This piece takes the torque of one knee servo, up to 8.4 N m, down into a robot's shank. It is screwed to the servo's horn: 28 mm across, with a 10 mm pilot 1.5 mm high and eight M2.5 threads on a 22 mm circle. Below, it meets the edges of two webs, each 4 mm thick, whose middles lie 11 mm ahead of and behind the knee axis. Each web has M2.5 threads 56 and 87 mm below the axis, and between them, at 71.5, a tab 8 mm long and 2.6 high. The knee bends by 140 degrees, and screw heads on the thigh sweep past 1.6 mm inside the horn's face. Twelve are made a year.

With 1.6 mm to the passing screw heads, nothing may stand inward, so this is a plain flat lever. I cut it by laser from 3 mm 6061-T6, holes and all.

The upper end is round, 15 mm in radius about the axis, which leaves 2.5 mm outside the screw holes. Eight holes share the torque: 8.4 / 0.011 / 8 = 95 N each. The lower end is 32 mm wide and reaches 92 mm below the axis, to enclose both webs' screws. Slots for the tabs take the shear and set the webs' spacing.

Between horn and webs is an X-braced window 20 mm wide. The strips beside it are about 5 mm wide and 25 mm apart, so the torque loads each with 8.4 / 0.025 = 336 N, or some 22 MPa. A second, plain window lies between the webs.

CAD program (build123d, mm):

```python
"""Knee cheek. About the knee axis."""

import math
from collections import namedtuple
from build123d import *

RAIL = 3
WEB = 4
M2, M25, M3, M4, M5 = 2, 2.5, 3, 4, 5
CLEAR = {M2: 2.4, M25: 2.9, M3: 3.4, M4: 4.5, M5: 5.5}  # ISO 273, medium
TAB = 8
TAB_PLAY = 0.4
RIB = 3.5
WINDOW_R = 1.5


class Servo(namedtuple("Servo", "name width length depth nose lug_x rows ridge horn_d circle thread sockets grams")):
    """Origin on the output axis, amid the case; +Z toward the horn, +Y toward the nose."""

    tail = property(lambda s: s.length - s.nose)
    lug = property(lambda s: s.depth / 2 - LUG_STEP)  # faces that plates are screwed to
    face = property(lambda s: s.depth / 2 + HORN_GAP + HORN_T)  # faces of horn and idler
    ridge_end = property(lambda s: s.tail - 5.6)


LUG_STEP = 2.5
HORN_GAP = 0.5
HORN_T = 3
PILOT_HOLE = 10.3
LARGE = Servo("Leg servo", 40.2, 65.1, 46, 13, 17.3, (0, 22, 44), 14.2, 28, 22, M25, "tail", 153)
SHANK = 220
CHEEK_R = 15
SHANK_WEB_Y, SHANK_HALF = 11, 16
KNEE_CHEEK_SCREWS = (133, 164)


def holes(points, d):
    with Locations(*points):
        Circle(d / 2, mode=Mode.SUBTRACT)


def panel(x0, x1, y0, y1, r=0, mode=Mode.ADD):
    with Locations(((x0 + x1) / 2, (y0 + y1) / 2)):
        if r:
            RectangleRounded(abs(x1 - x0), abs(y1 - y0), r, mode=mode)
        else:
            Rectangle(abs(x1 - x0), abs(y1 - y0), mode=mode)


def shape(corners, mode=Mode.ADD):
    """A polygon through (x, y) or (x, y, radius)."""
    with BuildSketch() as outline:
        with BuildLine():
            Polyline(*[c[:2] for c in corners], close=True)
        make_face()
        for x, y, r in (c for c in corners if len(c) == 3 and c[2]):
            fillet(outline.vertices().sort_by_distance((x, y, 0))[0], r)
    add(outline.sketch, mode=mode)


def both(half):
    """The corners of a right half, then those of its mirror image."""
    return [*half, *[(-c[0], *c[1:]) for c in reversed(half)]]


def mirrored(x, ys):
    return [(way * x, y) for way in (1, -1) for y in ys]


def mean(values):
    return sum(values) / len(values)


def lever(r, half, far, corner=3):
    """A rail from a round end about the origin to a square end at y = far."""
    lean = math.acos(r / math.hypot(half, far)) - math.atan2(abs(far), half)
    Circle(r)
    shape(both([(r * math.cos(lean), -math.copysign(r, far) * math.sin(lean)), (half, far, corner)]))


def bay(x0, x1, y0, y1, braces="X", top=None):
    """A truss opening braced by X, / or \\; top gives its x0 and x1 at y1 if it tapers."""
    corners = [Vector(x0, y0), Vector(x1, y0), *(Vector(x, y1) for x in reversed(top or (x0, x1)))]
    with BuildSketch() as opening:
        shape([(c.X, c.Y) for c in corners])
        for a, b in {"X": ((0, 2), (1, 3)), "/": ((0, 2),), "\\": ((1, 3),), "": ()}[braces]:
            run = corners[b] - corners[a]
            with Locations((corners[a] + corners[b]) / 2):
                Rectangle(run.length + 2 * RIB, RIB, rotation=math.degrees(math.atan2(run.Y, run.X)), mode=Mode.SUBTRACT)
        fillet(opening.vertices(), WINDOW_R)
    add(opening.sketch, mode=Mode.SUBTRACT)


def horn_points(servo, count):
    return [(servo.circle / 2 * math.cos(a), servo.circle / 2 * math.sin(a)) for a in (math.radians(45 + k * 360 / count) for k in range(count))]


def horn_holes(servo, count, at=(0, 0)):
    """Pilot and bolt circle of a Dynamixel horn or idler."""
    holes([at], PILOT_HOLE)
    holes([(at[0] + x, at[1] + y) for x, y in horn_points(servo, count)], CLEAR[servo.thread])


def slots(points, wide, long):
    with Locations(*points):
        Rectangle(wide + TAB_PLAY, long + TAB_PLAY, mode=Mode.SUBTRACT)


def web_seats(y, screws, length=TAB):
    """A rail's screw holes and slots for a front and a back web."""
    holes(mirrored(y, screws), CLEAR[M25])
    slots(mirrored(y, [mean(screws)]), WEB, length)


screws = [z - SHANK for z in KNEE_CHEEK_SCREWS]
with BuildPart() as cheek:
    with BuildSketch():
        lever(CHEEK_R, SHANK_HALF, screws[0] - 5)
        horn_holes(LARGE, 8)
        web_seats(SHANK_WEB_Y, screws)
        bay(-10, 10, screws[1] + 6, -19)
        panel(-4.5, 4.5, *screws, 3, Mode.SUBTRACT)
    extrude(amount=RAIL)

result = cheek.part
```
